- Ends the opening stroke of a pneumatic gripper quietly, 60 times a minute.
- Sits in a round recess in the piston's front face: mouth 32 mm, then an undercut 33.2 mm across and 1.6 mm high directly above the floor.
- Must stay in the recess without glue or screws, and go in by hand.
- Meets a fixed aluminium shoulder, 30 mm across. A nose of 21 mm stands out from its middle and has to pass through.
- The stroke is right when the shoulder stops 1.5 mm from the recess floor.
- Thrust at the stop: up to 2,180 N, in air that may carry some oil.
- 1,200 a year.

The part has to spring past a 32 mm mouth and then take 2,180 N again and again, so I want a tough elastomer. TPU does both, and it moulds to a repeatable thickness, which matters because the thickness sets the stroke.

It is a plain flat ring, 1.5 mm thick. The outside is 33 mm, so the rim is 0.5 mm a side larger than the mouth and lies 0.1 mm free in the undercut. The 22 mm bore passes the nose with 0.5 mm all round.

The shoulder bears between 22 and 30 mm, on 327 mm². At full thrust that is 6.7 MPa. How the ring lasts at this pressure and rate is to be tested.

The part in FreeCAD (millimetres):

```python
"""Bumper."""

import FreeCAD as App
import Part
from FreeCAD import Vector

BUMPER_T = 1.5
BUMPER_BORE = 22
BUMPER_D = 33
outside = BUMPER_D
bore = BUMPER_BORE
height = BUMPER_T

ring = Part.makeCylinder(outside / 2, height).cut(Part.makeCylinder(bore / 2, height))

result = ring
Part.show(result)
```
